A drone's outrunner motor turns on a fixed axle, and this is that axle, needed 240,000 times a year. Measured from the underside of the motor's cast base, it is held in a 19.96 mm bore from 0 to 20 mm; the rotor's two 20 × 32 × 7 ball bearings have their inner rings at 26 to 33 and 60 to 67 mm, and the rotor must be removable for a bearing change. Thrust of up to 300 N pulls the rotor off the base in some places and pushes it on in others, and in gusts acts up to 100 mm off the axis, in wet and corrosive air.

Round, accurate and corrosion-resistant means turning, and 303 stainless cuts freely. I start from thick tube: a 15 mm bore takes away over half the weight of a 20 mm bar. The off-axis thrust gives 30 N m, and 30,000 / 537 mm³ is 56 MPa, so the wall of 2.5 mm is enough.

The 20 mm outside presses into the base with 0.04 mm of interference. A 23 mm collar from 20 to 26 mm sits on the base and carries the lower bearing's inner ring, so thrust toward the base needs no other part.

Thrust the other way is held by circlips in 19 mm grooves, one above the upper bearing and one under the base, so the press fit isn't trusted alone. Taking off the upper one frees the rotor. The ends run 4 mm beyond the base and the upper bearing, and are chamfered.

The model, in CadQuery:

```python
"""Spindle. z runs from the motor's base toward the rotor, and the base's underside is at z = 64.

With lance set to True, this draws a longer axle that also carries a swinging spray lance; the plain axle here has none of its stem, slot or holes.
"""

import cadquery as cq

BOTH = (1, -1)
CAGE_TOP = 64
BASE_HUB_TOP = 84
BEARING, BEARING_Z = (20, 32, 7), (90, 124)  # 6804, sealed, with C3 play for the tight seat in the warm bell
SPINDLE_Z, SPINDLE_BORE, CLIP_T, CLIP_GROOVE = (60, 135), 15, 1.2, 19  # DIN 471 grooves
CLIP_Z = (CAGE_TOP - CLIP_T, BEARING_Z[1] + BEARING[2])
LANCE_STOW = 45
STEM_THREAD, STEM_D, STEM_END, STEM_SLOT = (148, 169), 18, 211, (10, 3.5)  # lugs in the slot end the lance's swing
DETENT_Z = 204
DETENT_HOLE = 4


def spindle_profile(lance):
    """(radius, z) from the base end outward, without grooves."""
    r, stem, (z0, z1) = BEARING[0] / 2, STEM_D / 2, SPINDLE_Z
    profile = [(r - 0.5, z0), (r, z0 + 0.5), (r, BASE_HUB_TOP), (r + 1.5, BASE_HUB_TOP), (r + 1.5, BEARING_Z[0]), (r, BEARING_Z[0])]
    if lance:
        return profile + [(r, STEM_THREAD[1]), (stem, STEM_THREAD[1] + 1), (stem, STEM_END - 0.5), (stem - 0.5, STEM_END)]
    return profile + [(r, z1 - 0.5), (r - 0.5, z1)]


SPINDLE_GROOVES = [(CLIP_GROOVE, CLIP_Z[0] - 0.1, CLIP_Z[0] + CLIP_T), (CLIP_GROOVE, CLIP_Z[1], CLIP_Z[1] + CLIP_T + 0.1)]  # diameter, from, to
lance = False

profile = spindle_profile(lance)
spindle = (
    cq.Workplane("XZ")
    .polyline([(SPINDLE_BORE / 2, profile[0][1]), *profile, (SPINDLE_BORE / 2, profile[-1][1])])
    .close()
    .revolve(360, (0, 0, 0), (0, 1, 0))
)
for d, z0, z1 in SPINDLE_GROOVES:
    spindle = spindle.cut(cq.Workplane("XY").workplane(offset=z0).circle(15).circle(d / 2).extrude(z1 - z0))
if lance:
    spindle = spindle.cut(cq.Workplane("XY").workplane(offset=STEM_END).rect(STEM_SLOT[0], STEM_D).extrude(-STEM_SLOT[1]))
    detent = cq.Workplane("XZ", origin=(0, 0, DETENT_Z)).circle(DETENT_HOLE / 2).extrude(STEM_D / 2, both=True)
    for s in BOTH:
        spindle = spindle.cut(detent.rotate((0, 0, 0), (0, 0, 1), s * LANCE_STOW / 2))

result = spindle
```
